We need the fixed contact pin for a gel tank's lid connector, 6,000 a year. Take z = 0 at the top of the shelf it stands on.

Below z = 0 is an M4 brass insert, 8 mm long. Under it come a washer, solder tag, lock washer and nut, 5.2 mm in all. Above, the pin carries a bought lantern spring: split lengthwise, 11.8 mm long, 3.24 mm inside, end bands 3.64 mm outside, 4.3 mm at its belly. The belly must be at z = 12.5.

With the lid closed, a 4 mm socket covers the pin from z = 11 to 31. Below it a funnel surrounds the pin: 11 mm wide at z = 0.3, 4.7 mm at z = 6.5.

The pin carries about 0.1 A in salty, damp air. Someone may knock it with 40 N sideways at z = 20.

Pin and stud are one piece, so there is no joint between them for salt to creep into. Free-cutting brass turns well, and gold plating keeps the contact clean.

Turned from 6 mm hexagon bar, it keeps 3 mm of hexagon as a spanner grip and as the shoulder that bears on the insert. The M4 stud is 15 mm long: 13.2 mm for insert and stack, and 1.8 mm past the nut.

The spring sits on a 3.2 mm neck, 12 mm long, between a 4.2 mm collar and a 3.7 mm head. These stop it from sliding off in either direction, and being split it opens over the head. The head's 1.5 mm radius finds the socket.

A 40 N knock gives 40 x 13.5 / 3.22 = 168 MPa at the neck. The 3.1 mm thread relief is worse: 40 x 21.5 / 2.92 = 294 MPa, close to yield at about 310 MPa. Test that section first.

The part in build123d (millimetres):

```python
"""Banana pin."""

from build123d import *

PIN_AF, PIN_HEX, PIN_COLLAR, PIN_NECK, PIN_TIP = 6, 3, 6.5, 18.5, 21.5
COLLAR_D, NECK_D, HEAD_D, HEAD_R = 4.2, 3.2, 3.7, 1.5
STUD_D = 4
STUD_L = 15
STUD_CHAMFER = 0.5
RELIEF_D = 3.1
RELIEF_W = 1.5

with BuildPart() as pin:
    with BuildSketch(Plane.XZ) as section:
        Polygon((0, -STUD_L), (STUD_D / 2 - STUD_CHAMFER, -STUD_L), (STUD_D / 2, STUD_CHAMFER - STUD_L), (STUD_D / 2, -RELIEF_W),
                (RELIEF_D / 2, -RELIEF_W), (RELIEF_D / 2, 0), (COLLAR_D / 2, 0), (COLLAR_D / 2, PIN_COLLAR), (NECK_D / 2, PIN_COLLAR),
                (NECK_D / 2, PIN_NECK), (HEAD_D / 2, PIN_NECK), (HEAD_D / 2, PIN_TIP), (0, PIN_TIP), align=None)
        fillet(section.vertices().group_by(Axis.Y)[-1].sort_by(Axis.X)[-1], HEAD_R)
    revolve(axis=Axis.Z)
    with BuildSketch():
        RegularPolygon(PIN_AF / 2, 6, major_radius=False)
    extrude(amount=PIN_HEX)

result = pin.part
```
